A thigh shell has to be held in front of the left leg by an arm from the hip joint. Datum: the joint's mouth, where the arm comes out; x along the arm, y forward, and inward toward the other leg.

The joint grips a 15 mm round, 34 mm deep, with a 4 mm pin across it along y, 17 mm inside the mouth. The shell's middle belongs 96 mm along x and 145 mm inward. Its boss has a 15.4 mm bore, reaches from 21 mm outward of that point to 28.5 mm inward of it, the last 3.5 mm filled by an end plug's dome, and must be able to slide 39 mm outward and tilt. A spring clip for an 11 mm bore puts a 5 mm button through the arm, 15.5 mm outward of the point, facing back and 31° up toward the joint.

In a lift the thigh pushes the shell forward with 84 N, on the button's line. The arm passes round the front of the thigh, over clothes, in sweat. 250 a year.

The clip needs a hollow arm of 11 mm bore and the joint a 15 mm outside, so it is a 15 × 2 tube. At the mouth, 84 N gives about 9 Nm of bending and 10 Nm of twist. With section moduli of 235 and 471 mm³ that is some 55 MPa combined, so 6061-T6 is ample and light.

One bend does the whole path: 14 mm straight, then 93° on an 85 mm radius, wide enough to pass round the thigh and gentle on the wall. After it the tube runs straight for 81 mm, 25 mm of it past the shell's middle. The boss can slide out through its 39 mm and touches the bend only over the last few millimetres, where its loose bore allows it.

The 4 mm hole goes through both walls for the joint's pin. The button's 5.3 mm hole goes through one wall only, on the thigh's side. Both ends are chamfered by 0.5 mm, and powder coating, masked where the joint grips, protects the tube from sweat.

CAD program (CadQuery, mm):

```python
"""Left thigh tube."""

import math

import cadquery as cq

DOWEL_D = 4
TUBE_D = 15
TUBE_WALL = 2
TUBE_IN = 34
TUBE_STRAIGHT, TUBE_ANGLE, TUBE_BEND_R = 14, 93, 85
TUBE_END, TUBE_PAST = 56, 25
TUBE_PIN_X = -17
SHELL_WORN = 31
BUTTON_X = -15.5
BUTTON_HOLE = 5.3


def on_bend(angle):
    """The point on the bend, in XZ, after turning by angle."""
    a = math.radians(angle)
    return TUBE_STRAIGHT + TUBE_BEND_R * math.sin(a), TUBE_BEND_R * (1 - math.cos(a))


def past_bend(length):
    """The point on the straight, in XZ, at a length past the bend."""
    x, z = on_bend(TUBE_ANGLE)
    a = math.radians(TUBE_ANGLE)
    return x + length * math.cos(a), z + length * math.sin(a)


def make_left_thigh_tube():
    path = (
        cq.Workplane("XZ")
        .moveTo(-TUBE_IN, 0)
        .lineTo(TUBE_STRAIGHT, 0)
        .threePointArc(on_bend(TUBE_ANGLE / 2), on_bend(TUBE_ANGLE))
        .lineTo(*past_bend(TUBE_END + TUBE_PAST))
        .wire()
    )
    tube = (
        cq.Workplane("YZ", origin=(-TUBE_IN, 0, 0))
        .circle(TUBE_D / 2)
        .circle(TUBE_D / 2 - TUBE_WALL)
        .sweep(path)
    )
    # the outer edges of both ends
    tube = (
        tube.faces("%PLANE")
        .edges()
        .filter(lambda e: e.Length() > math.pi * (TUBE_D - TUBE_WALL))
        .chamfer(0.5)
    )

    pin = (
        cq.Workplane("XZ", origin=(TUBE_PIN_X, 0, 0))
        .circle(DOWEL_D / 2)
        .extrude(TUBE_D / 2 + 1, both=True)
    )

    # the button's hole goes through one wall, turned about the tube as the shell is worn
    a, worn = math.radians(TUBE_ANGLE), math.radians(SHELL_WORN)
    x, z = past_bend(TUBE_END + BUTTON_X)
    along = (math.cos(a), 0, math.sin(a))
    outward = (-math.sin(worn) * math.sin(a), -math.cos(worn), math.sin(worn) * math.cos(a))
    button = (
        cq.Workplane(cq.Plane(origin=(x, 0, z), xDir=along, normal=outward))
        .circle(BUTTON_HOLE / 2)
        .extrude(TUBE_D)
    )
    return tube.cut(pin).cut(button)


result = make_left_thigh_tube()
```
